The moulded ABS cover of the robot's forearm must be screwed down from below, but its 3 mm wall ends in a plain edge with nothing to hold a screw. Design the piece that gives it a foot.

It lies in the seam plane; x = 0 is the elbow axis, x toward the tool. The casting below has an outline with corners at (496, ±66), (215, ±91) and (−76, ±67), rounded by 32, 1,300 and 30 mm. The cover's outer face runs about 1.5 to 3 mm inside that line. Ten brass M4 inserts, 5.6 mm across and 5 mm long above their flange, go at (470, ±58.5), (363, ±69), (264, ±76), (156, ±77) and (36, ±67). They stand on the casting, so the screws clamp metal only; foam seals the 1 mm gap.

The cover gets lifted off for service. 800 a year.

The screw places lie inside the wall. Lugs there, moulded on the cover, would trap its core, so the lip becomes a separate flat ring that is glued to the cover's edge.

ABS is the choice because it bonds to the ABS cover and lets the inserts be melted in. The ring is flat throughout, so a router cuts it from 5 mm sheet without any mould. A laser would melt the edges and drive hydrogen cyanide out of the ABS. A 3 mm cutter leaves 1.5 mm radii in the corners beside the lugs, which do no harm. Five millimetres is also the insert's length.

The band runs from 1 mm outside the casting's outline to 8 mm inside. The cover's 3 mm wall then stands on it with room for glue on both sides.

Round each insert a lug of 6.7 mm radius reaches inward, which leaves 3.9 mm of plastic round the 5.6 mm hole. The lugs run straight out into the band, so there is no narrow neck when the cover is pulled off its gasket.

CAD program (build123d, mm):

```python
"""Cover frame. The cover's lip with its inward lugs, which the cover's core could not leave"""

import math
from build123d import *

FOREARM_HALF = [(496, 66, 32), (215, 91, 1300), (-76, 67, 30)]
FRAME_THICK = 5


def both(half):
    """A list of places with its mirror image across X, anticlockwise."""
    return [*half, *((x, -y, *rest) for x, y, *rest in reversed(half) if y)]


def rounded(corners):
    """The circles (x, y, radius) that round an anticlockwise polygon; a hollow corner gets a negative radius."""
    circles = []
    for before, (x, y, r), after in zip([corners[-1], *corners], corners, [*corners[1:], corners[0]]):
        a, b = ((Vector(*p[:2]) - Vector(x, y)).normalized() for p in (before, after))
        sine = b.cross(a).Z
        centre = Vector(x, y) + (a + b) * (r / abs(sine))
        circles.append((centre.X, centre.Y, math.copysign(r, sine)))
    return circles


def wraps(circles, grow=0):
    """For a band that runs round the circles in turn: where it meets, passes and leaves each."""
    normals = []
    for (x0, y0, r0), (x1, y1, r1) in zip(circles, [*circles[1:], circles[0]]):
        normals.append(math.atan2(y1 - y0, x1 - x0) - math.acos((r0 - r1) / math.hypot(x1 - x0, y1 - y0)))
    arcs = []
    for (x, y, r), start, end in zip(circles, [normals[-1], *normals], normals):
        sweep = (end - start) % math.tau if r > 0 else -((start - end) % math.tau)
        arcs.append([(x + (r + grow) * math.cos(a), y + (r + grow) * math.sin(a)) for a in (start, start + sweep / 2, end)])
    return arcs


def plan(circles, z=0, grow=0):
    """The face inside that band, at height z."""
    arcs = [[(*p, z) for p in arc] for arc in wraps(circles, grow)]
    edges = []
    for arc, following in zip(arcs, [*arcs[1:], arcs[0]]):
        edges += [Edge.make_three_point_arc(*arc), Edge.make_line(arc[2], following[0])]
    return Face(Wire(edges))


COVER_PLACES = both([(470, 58.5), (363, 69), (264, 76), (156, 77), (36, 67)])  # on the seam
LUG_R = 6.7
INSERT_D = 5.6
FOREARM_PLAN = rounded(both(FOREARM_HALF))


def screw_slot(x, y, r):
    """From a cover screw straight out through the wall."""
    return [(x, y, r), (x, y + math.copysign(16, y), r)]


def frame_sketch(grow, hole):
    with BuildSketch() as opening:
        add(plan(FOREARM_PLAN, 0, -8))
        add([plan(screw_slot(x, y, LUG_R)) for x, y in COVER_PLACES], mode=Mode.SUBTRACT)
    with BuildSketch() as frame:
        add(plan(FOREARM_PLAN, 0, grow))
        add(opening.sketch, mode=Mode.SUBTRACT)
        with Locations(*COVER_PLACES):
            Circle(hole / 2, mode=Mode.SUBTRACT)
    return frame.sketch


with BuildPart() as frame:
    extrude(frame_sketch(1, INSERT_D), FRAME_THICK)

result = frame.part
```
